This is the body of a 360 g tracked classroom robot; 500 are needed a year. Datum: the flat top, centred over the drive axle, x forward.

- Two gearmotors, 12 wide and 10 high, lie across at x 0, tops flush, output faces at y ±37.2. Their sides are open from 0.75 to 5.2 mm behind that face.
- Idler screws (M3, with nuts) at x −48, 5 down, seat at y ±37. A landing puts 18 N on each, 4.7 mm further out.
- Four AA cells lie lengthwise, 14.7 apart, axes 9.3 down.
- Their 0.5 mm contact plates back at x −63.45 (11 wide at y ±22.05, 25.7 at 0) and −7.7 (25.7 at ±14.7). Each 11 mm plate has a solder tab, 3 wide, that rises through the top to the circuit board.
- A 1.5 mm cover closes from below: hooks at y 0 and ±26.5 behind, a hand-freed latch in front.
- A circuit board on top takes #2-56 screws at (8.9, ±24.8) and (−53, ±27.6); their 4.76 mm nuts must stay put.
- Tracks begin at y ±34.4. Only within 11 mm of an axle may the body pass them.

The body must locate motors, cells and plates without extra parts, and its contact slots are narrower than a filament printer holds. At 500 a year a mould is justified, so it is black ABS with a 2 mm deck, 1.6 mm walls round the motors and 0.6° draft.

The motor channel opens upward. Ribs reach 0.7 mm past the gearbox's sides, between its plates, and fix each motor endways with 0.1 mm of play each way. The contact slots are 0.44 mm wide at the deck and widen downward, so a 0.5 mm plate wedges as it goes home.

The idler bosses, 11 by 9.5 mm, stay within 7.5 mm of the axle and so pass inside the track's room. Their nuts drop into slots from the deck; slides in the mould form the screw holes. The #2-56 nuts press into seats 0.08 mm undersize. The cover's hooks enter three windows in the rear wall, and its latch rises between the motors.

CAD program (CadQuery, mm):

```python
"""Chassis."""

import math

import cadquery as cq

SIDES = (-1, 1)  # right, left
DRAFT = 0.6
LEAD_IN = 0.4
AXLE_Z = 19.5
WHEELBASE = 48
MOTOR_W = 12
MOTOR_H = 10
GEAR_PLATE_T, GEAR_PLATES = 0.75, (0, 5.2, 8.25)
MOTOR_Y = 37.2
DECK_Z = AXLE_Z + MOTOR_H / 2
DECK_T, WALL = 2, 1.6
BAY_REAR, BAY_HALF, BAY_DEPTH = -66, 32, 18.3
BAY_IN = 30.15
CHANNEL_IN = MOTOR_W / 2 + 0.2
CHANNEL_OUT = CHANNEL_IN + WALL
MOTOR_RIB = 0.7
FRONT_SCREW, REAR_SCREW = (8.9, 24.8), (-53, 27.6)
EAR_R, EAR_T = 4.2, 3.2
BOSS_W, BOSS_H, BOSS_Y = 11, 9.5, 37
BOSS_WALL = 1.6
DECK_SLOT_X, DECK_SLOT_W = (-50, -15), 5
DECK_HOLE_PITCH, DECK_HOLES = 11.5, 4
DECK_NUTS_X, NUT_SEAT = (-12, -58.5), 1
NUT_PRESS = 0.08  # the board's four nuts stay in their seats until the screws come
CELL_PITCH = 14.7
CELL_YS = [(1.5 - k) * CELL_PITCH for k in range(4)]
RIB_T, RIB_H, RIB_L, DECK_RIB_XS = 1.2, 3, 6, (-24.2, -47.2)
COVER_T = 1.5
HOOK_YS, HOOK_W, HOOK_T, LEDGE_W = (-26.5, 0, 26.5), 4.6, 1.3, 1.4
LATCH_W = 10
LATCH_X = -3.2
LATCH_EDGE = -0.4
CONTACT_T, CONTACT_W = 0.5, 11
CONTACT_X = (-63.45, -7.7)  # the backs of the rear and the front plates
LIP_T, LIP_W, CONTACT_GRIP = 1, 1.5, 0.03
TAB_OPENING = 8.4
UNC2_CLEAR = 2.4
UNC2_AF = 4.76
UNC2_NUT_T = 1.6
M3_AF = 5.5

FRONT_SCREWS = [(FRONT_SCREW[0], side * FRONT_SCREW[1]) for side in SIDES]
REAR_SCREWS = [(REAR_SCREW[0], side * REAR_SCREW[1]) for side in SIDES]
DECK_NUTS = [(DECK_NUTS_X[0], y) for y in CELL_YS] + [(DECK_NUTS_X[1], y) for y in CELL_YS[1:3]]


def level(z):
    return cq.Workplane("XY", origin=(0, 0, z))


def about(middle, size):
    return middle - size / 2, middle + size / 2


def block(xs, ys, zs, taper=0):
    """A box between two values on each axis; it narrows from the first z to the second."""
    return (
        cq.Workplane("XY", origin=(sum(xs) / 2, sum(ys) / 2, zs[0]))
        .rect(abs(xs[1] - xs[0]), abs(ys[1] - ys[0]))
        .extrude(zs[1] - zs[0], taper=taper)
    )


def over_corners(flats):
    """The width over corners of a hexagon, from its width over flats."""
    return flats / math.cos(math.radians(30))


def channel_room():
    """The motor channel, open at both ends."""
    return block((-CHANNEL_IN, CHANNEL_IN), about(0, 2 * MOTOR_Y + 4), (0, -MOTOR_H), DRAFT)


def deck_pockets():
    """What is sunk from the deck: nut seats, openings for the solder tabs, the idler nuts' slots, and grooves down to the cover's hooks."""
    slot_w, axle = M3_AF + 0.3, AXLE_Z - DECK_Z
    nut = (
        cq.Workplane("XY")
        .polygon(6, over_corners(UNC2_AF + 0.2))
        .extrude(-NUT_SEAT)
        .rotate((0, 0, 0), (0, 0, 1), 30)
    )
    pockets = cq.Workplane("XY")
    for x, y in DECK_NUTS:
        pockets = pockets.add(nut.translate((x, y, 0)))
    for y in (CELL_YS[0], CELL_YS[3]):
        pockets = pockets.add(block((CONTACT_X[0] - 0.1, CONTACT_X[0] + 2), about(y, TAB_OPENING), (0, -DECK_T)))
        pockets = pockets.add(
            block((CONTACT_X[0], CONTACT_X[0] + 6), about(y, 5.5), (0, -DECK_T)).edges("|Z").fillet(2.5)
        )
    for side in SIDES:
        ys = (side * BAY_HALF, side * (BOSS_Y - BOSS_WALL + 0.05))
        pockets = pockets.add(block(about(-WHEELBASE, slot_w), ys, (0, axle - M3_AF * 0.6), DRAFT))
    for y in HOOK_YS:
        xs = (BAY_REAR - 2, BAY_REAR + LEDGE_W + 0.1)
        pockets = pockets.add(block(xs, about(y, HOOK_W + 1), (0, -BAY_DEPTH + COVER_T - 0.1), DRAFT))
    return pockets


CONTACT_SEATS = [(0, CELL_YS[0], CONTACT_W), (0, 0, CELL_PITCH + CONTACT_W), (0, CELL_YS[3], CONTACT_W),
                 (1, CELL_PITCH, CELL_PITCH + CONTACT_W), (1, -CELL_PITCH, CELL_PITCH + CONTACT_W)]  # end wall, y, width
COVER_X = (CONTACT_X[0] - 0.25, CONTACT_X[1] + 0.15)

rim, seat = -BAY_DEPTH, -BAY_DEPTH + COVER_T
lips = (CONTACT_X[0] + CONTACT_T + LIP_T, CONTACT_X[1] - CONTACT_T - LIP_T)
axle = AXLE_Z - DECK_Z

# battery bay and motor channel
chassis = block((BAY_REAR, -CHANNEL_IN), (-BAY_HALF, BAY_HALF), (0, rim), DRAFT)
chassis = chassis.union(block((-CHANNEL_OUT, CHANNEL_OUT), (-MOTOR_Y, MOTOR_Y), (0, -MOTOR_H - WALL), DRAFT))

# screw ears and idler bosses
chassis = chassis.union(level(0).pushPoints(FRONT_SCREWS).circle(EAR_R).extrude(-EAR_T, taper=DRAFT))
boss_foot = BOSS_W / 2 - BOSS_H / math.tan(math.radians(89))
for side in SIDES:
    boss = (
        cq.Workplane("XZ", origin=(-WHEELBASE, side * BOSS_Y, 0))
        .polyline([(-BOSS_W / 2, 0), (-boss_foot, -BOSS_H), (boss_foot, -BOSS_H), (BOSS_W / 2, 0)])
        .close()
        .extrude(side * (BOSS_Y - BAY_IN))
    )
    chassis = chassis.union(boss)
chassis = chassis.cut(channel_room())

# ribs that key the gearboxes between their plates
for side in SIDES:
    for wall in SIDES:
        xs = (wall * (MOTOR_W / 2 - MOTOR_RIB), wall * (CHANNEL_IN + 0.5))
        ys = (side * (MOTOR_Y - GEAR_PLATE_T - 0.1), side * (MOTOR_Y - GEAR_PLATES[1] + 0.1))
        chassis = chassis.union(block(xs, ys, (-MOTOR_H, -3), DRAFT))

# room for four AA cells, and the cover's rebate
chassis = chassis.cut(block((lips[0] - 0.15, lips[1] + 0.15), (-BAY_IN, BAY_IN), (rim, -DECK_T), DRAFT))
chassis = chassis.cut(block(COVER_X, (-BAY_IN, BAY_IN), (rim, seat), DRAFT))
chassis = chassis.union(
    level(-DECK_T)
    .pushPoints([(x, k * CELL_PITCH) for x in DECK_RIB_XS for k in (-1, 0, 1)])
    .rect(RIB_L, RIB_T)
    .extrude(-RIB_H, taper=1)
)

# slots behind lips take the contact plates' barbed edges, and their narrow ends grip them
spread = (-DECK_T - seat) * math.tan(math.radians(DRAFT))
for end, y, width in CONTACT_SEATS:
    back, way = CONTACT_X[end], 1 - 2 * end
    play = 2 * (spread - CONTACT_GRIP)
    chassis = chassis.cut(
        block(about(back + way * CONTACT_T / 2, CONTACT_T + play), about(y, width + play), (seat, -DECK_T), DRAFT)
    )
    chassis = chassis.cut(
        block((back + way * 0.2, back + way * 3.5), about(y, width - 2 * LIP_W + 0.3), (seat, -DECK_T), DRAFT)
    )

# windows for the cover's hooks, and the way for its latch
for y in HOOK_YS:
    chassis = chassis.cut(
        block((BAY_REAR + LEDGE_W - 0.2, lips[0] + 1), about(y, HOOK_W + 0.4), (rim, seat + HOOK_T + 0.4))
    )
chassis = chassis.cut(block((COVER_X[1] - 1, LATCH_X), about(0, LATCH_W + 0.6), (rim, seat + 0.1)))
chassis = chassis.cut(
    block((-CHANNEL_IN + 0.2, LATCH_EDGE), about(0, LATCH_W + 0.6), (-MOTOR_H - WALL, -MOTOR_H))
)
for pocket in deck_pockets().vals():
    chassis = chassis.cut(cq.Workplane(obj=pocket))

# deck: slots over the cells, and mounting holes
for y in CELL_YS:
    chassis = chassis.cut(block(DECK_SLOT_X, about(y, DECK_SLOT_W), (0, -DECK_T)).edges("|Z").fillet(1))
chassis = chassis.cut(
    cq.Workplane("XY", origin=(REAR_SCREW[0] + DECK_HOLE_PITCH * (DECK_HOLES - 1) / 2, 0, 0))
    .rarray(DECK_HOLE_PITCH, REAR_SCREW[1] / 2, DECK_HOLES, 5)
    .circle(UNC2_CLEAR / 2)
    .extrude(-DECK_T)
)
chassis = chassis.cut(level(0).pushPoints(DECK_NUTS + FRONT_SCREWS).circle(UNC2_CLEAR / 2).extrude(-DECK_T))

# seats of the #2-56 nuts, under the deck and under the ears
chassis = chassis.cut(
    level(-DECK_T).pushPoints(REAR_SCREWS).polygon(6, over_corners(UNC2_AF - NUT_PRESS)).extrude(NUT_SEAT)
)
half = (UNC2_AF + 0.35) / 2
corner = over_corners(half)
for x, y in FRONT_SCREWS:
    chassis = chassis.cut(
        cq.Workplane("XY", origin=(x, y, -MOTOR_H - WALL))
        .polyline([(-3, -half), (corner / 2, -half), (corner, 0), (corner / 2, half), (-3, half)])
        .close()
        .extrude(MOTOR_H + WALL - EAR_T + LEAD_IN, taper=DRAFT)
    )
chassis = chassis.cut(
    level(-EAR_T).pushPoints(FRONT_SCREWS).polygon(6, over_corners(UNC2_AF - NUT_PRESS)).extrude(UNC2_NUT_T)
)

# idler bolt holes
for side in SIDES:
    chassis = chassis.cut(
        cq.Workplane("XZ", origin=(-WHEELBASE, side * BOSS_Y, axle))
        .circle(1.6)
        .extrude(side * (BOSS_WALL + 0.5))
    )

result = chassis
```
